Link a small gear's output to the hand mount of a wafer robot. The piece turns back and forth through 190° at up to 540°/s.

Forward distances are from the gear's output face. The output is 45 mm across, with eight M3 threads, 4.5 deep, on a 34 circle. A 14 mm shaft ends at its face and must stay free. A fixed plate surrounds the piece: bore 49.1 from −1.5 to 3, then a recess of 60.8 up to 4. Nothing may rub, and the gap should act as a dust trap.

The hand mount sits at 14 forward. It needs two M4 screws at 21.5 each side and 3.5 up, and two 3 mm dowels at 21.5 each side and 7 down. A 4 mm hardened stop pin, 12 long, at 26.5 radius, level with the axis and on the left seen from the gear, must reach back to 0.5 forward. There it runs in a curved slot in the plate, cut out to a radius of 29 and back to 0, whose ends stop the turn.

Loads: 16 N m peak, and 1.5 kg held 303 mm ahead, 4.6 times as heavy at the lift's peak. 300 a year.

The piece is a short stepped disc, 16 mm long, turned from 6061-T6. The holes in both faces are made on the mill.

At the back a 45 mm recess, 2 mm deep, centres it on the gear, and a 20 mm relief keeps it off the shaft. The hub is 48.5 mm, 0.3 mm clear of the plate's bore. From 3.5 mm forward it widens to 60 mm, which sets the disc 0.5 mm inside the plate's recess. The disc's rear corner has a chamfer of only 0.1 mm, which leaves 0.4 mm of overlap and closes the straight way out. The 0.5 mm of the other corners would take up the whole overlap here, and dust could fly straight out past the stop pin's slot.

The gear screws are sunk 6 mm in the front, clear of the hand mount, which covers four of the eight. That leaves 8 mm of metal, and an M3 × 12 takes 4 mm of thread.

The dowels carry the 16 N m, so the M4 screws only clamp. The stop pin is pressed into a hole through the disc and grips over 9 mm, against the 600 N it meets at the drive's peak.

The model, in OpenSCAD:

```openscad
// Flip flange. z along the hand, y up; z = 0 is its rear rim, 2 behind the gear's output face.
// FLIP_SEAT_X, FLANGE_X, FLANGE_BACK and FLANGE_FRONT count from the wrist's axis, 97 behind that face.

$fn = 96;
eps = 0.01;

M3_CLEAR = 3.4;
M3_COUNTERBORE = 6.2;
M4_PITCH = 0.7;
REAM = 0.02;
EDGE = 0.5;

function polar(r, angle) = [r * cos(angle), r * sin(angle)];
function ring(pcd, count, start = 0) = [for (k = [0 : count - 1]) polar(pcd / 2, start + 360 * k / count)];

// strain wave unit
GEAR_OUT_Z = 19;
GEAR_OUT_D = 45;
GEAR_OUT_PCD = 34;
GEAR_OUT_N = 8;
GEAR_OUT_HOLES = ring(GEAR_OUT_PCD, GEAR_OUT_N, 180 / GEAR_OUT_N);

REGISTER = 2;
FLIP_SEAT_X = 78;
FLANGE_X = FLIP_SEAT_X + GEAR_OUT_Z - REGISTER;
FLANGE_HUB_D = 48.5;
FLANGE_D = 60;
FLANGE_BACK = 100.5;
FLANGE_FRONT = 111;
FLANGE_SINK = 6;
FLANGE_EDGE = 0.1;  // the disc's rear corner: a larger chamfer would use up its overlap with the plate's recess
FLIP_STOP_R = 26.5;
HEEL_BOLTS = [[-21.5, 3.5], [21.5, 3.5]];  // across, up
HEEL_DOWELS = [[-21.5, -7], [21.5, -7]];

FLANGE_L = FLANGE_FRONT - FLANGE_X;
FLANGE_HUB_L = FLANGE_BACK - FLANGE_X;
FLIP_PIN_AT = polar(FLIP_STOP_R, 0);

// Holes down from the front face.
module bore(places, d, depth) {
    for (p = places)
        translate([p[0], p[1], FLANGE_L - depth])
            cylinder(d = d, h = depth + eps);
}

// Blind threads, with the tap drill two pitches deeper.
module tap(places, m, pitch, depth) {
    bore(places, m, depth);
    bore(places, m - pitch, depth + 2 * pitch);
}

module counterbore(places, clear, head, depth, sink) {
    bore(places, clear, depth);
    bore(places, head, sink);
}

// A fitting bore in the rear face, with its lead-in.
module seat(d, depth) {
    translate([0, 0, -eps]) {
        cylinder(d = d, h = depth + eps);
        cylinder(r1 = d / 2 + EDGE + eps, r2 = d / 2, h = EDGE + eps);
    }
}

// Blind dowel holes, with the drill a little deeper.
module ream(places, d, depth) {
    bore(places, d, depth);
    bore(places, round(d) - 0.2, depth + 1);
}

module blank() {
    rotate_extrude()
        polygon([
            [0, 0],
            [FLANGE_HUB_D / 2 - EDGE, 0],
            [FLANGE_HUB_D / 2, EDGE],
            [FLANGE_HUB_D / 2, FLANGE_HUB_L],
            [FLANGE_D / 2 - FLANGE_EDGE, FLANGE_HUB_L],
            [FLANGE_D / 2, FLANGE_HUB_L + FLANGE_EDGE],
            [FLANGE_D / 2, FLANGE_L - EDGE],
            [FLANGE_D / 2 - EDGE, FLANGE_L],
            [0, FLANGE_L]
        ]);
}

module flange() {
    difference() {
        blank();
        seat(GEAR_OUT_D, REGISTER);
        translate([0, 0, -eps])
            cylinder(d = 20, h = 4 + eps);
        counterbore(GEAR_OUT_HOLES, M3_CLEAR, M3_COUNTERBORE, FLANGE_L + eps, FLANGE_SINK);
        tap(HEEL_BOLTS, 4, M4_PITCH, 7.2);
        ream(HEEL_DOWELS, 3 - REAM, 5.5);
        bore([FLIP_PIN_AT], 4 - REAM, FLANGE_FRONT - FLANGE_BACK + eps);
    }
}

flange();
```
